Welding current, up to 700 A at 60% duty, leaves our turntable through a steel shaft that hangs in the middle of the faceplate. Design the piece that closes the plate's centre, holds this shaft and passes the current to it. We build 60 machines a year.

All depths are from the table's surface. The plate has a recess, 138 across and 15 deep. A 90 bore continues below, and the ledge between them has four M8 threads on a 114 circle. The shaft is 59.9 across. Its top face lies at depth 12 and has three M6 threads on a 28 circle. With the copper ring at its lower end it weighs 6 kg. Brushes rub on that ring, so the shaft must hang on the table's axis.

The shaft is lowered through the bore with this piece already on it. Flat fixtures lie across the centre, so nothing may stand above the surface.

A turned disc does all of this. It is 137.9 across and 15 thick, so it drops into the recess with 0.1 play and ends level with the table.

Underneath is a recess, 60 across and 3 deep, that centres the shaft. Three M6 screws pull the shaft up against it, and four M8 screws pull the disc onto the ledge. All heads are sunk: 9 deep for M8 and 6.5 for M6, which puts them 1 and 0.5 below the surface.

Mild steel conducts well enough here. The narrowest way for the current is outward from the shaft's edge, through 12 of thickness: 700 / (π x 60 x 12) = 0.3 A/mm². Copper would cost more and dent under the fixtures.

S235 bar is turned with outside and shaft recess in one clamping, so that they run true to each other, then drilled. The faces are left unpainted, as they carry the current.

The part in OpenSCAD (millimetres):

```openscad
// Centre insert. Its underside lies on z = 0, and the table's surface at z = 15.

$fn = 192;

INSERT_D = 138;
INSERT_T = 15;
INSERT_PCD = 114;
INSERT_ANGLE = 60;
SHAFT_PCD = 28;
INSERT_SINK = 9;
SHAFT_SINK = 6.5;
SHAFT_PILOT = 3;
PILOT_PLAY = 0.1;
EARTH_D = 60;
LEAD_IN = 1;
CLEAR_6 = 6.6;
CLEAR_8 = 9;
SINK_D_6 = 11;
SINK_D_8 = 14;
eps = 0.01;


module bolt_circle(diameter, count, z = 0, start = 0) {
    for (k = [0 : count - 1])
        rotate([0, 0, start + 360 * k / count])
            translate([diameter / 2, 0, z])
                children();
}


// A shaft standing on z = 0, chamfered at both ends.
module shaft(diameter, length, lead_in = LEAD_IN) {
    r = diameter / 2;
    rotate_extrude()
        polygon([
            [0, 0], [r - lead_in, 0], [r, lead_in],
            [r, length - lead_in], [r - lead_in, length], [0, length]
        ]);
}


// A through hole with a flat sink, going down from z = 0.
module counterbore_hole(diameter, sink_d, sink, depth) {
    translate([0, 0, -depth - eps])
        cylinder(d = diameter, h = depth + 2 * eps);
    translate([0, 0, -sink])
        cylinder(d = sink_d, h = sink + eps);
}


difference() {
    shaft(INSERT_D - PILOT_PLAY, INSERT_T);

    // centres the earth shaft
    translate([0, 0, -eps])
        cylinder(d = EARTH_D, h = SHAFT_PILOT + eps);

    bolt_circle(INSERT_PCD, 4, INSERT_T, INSERT_ANGLE)
        counterbore_hole(CLEAR_8, SINK_D_8, INSERT_SINK, INSERT_T);

    bolt_circle(SHAFT_PCD, 3, INSERT_T, INSERT_ANGLE)
        counterbore_hole(CLEAR_6, SINK_D_6, SHAFT_SINK, INSERT_T);
}
```
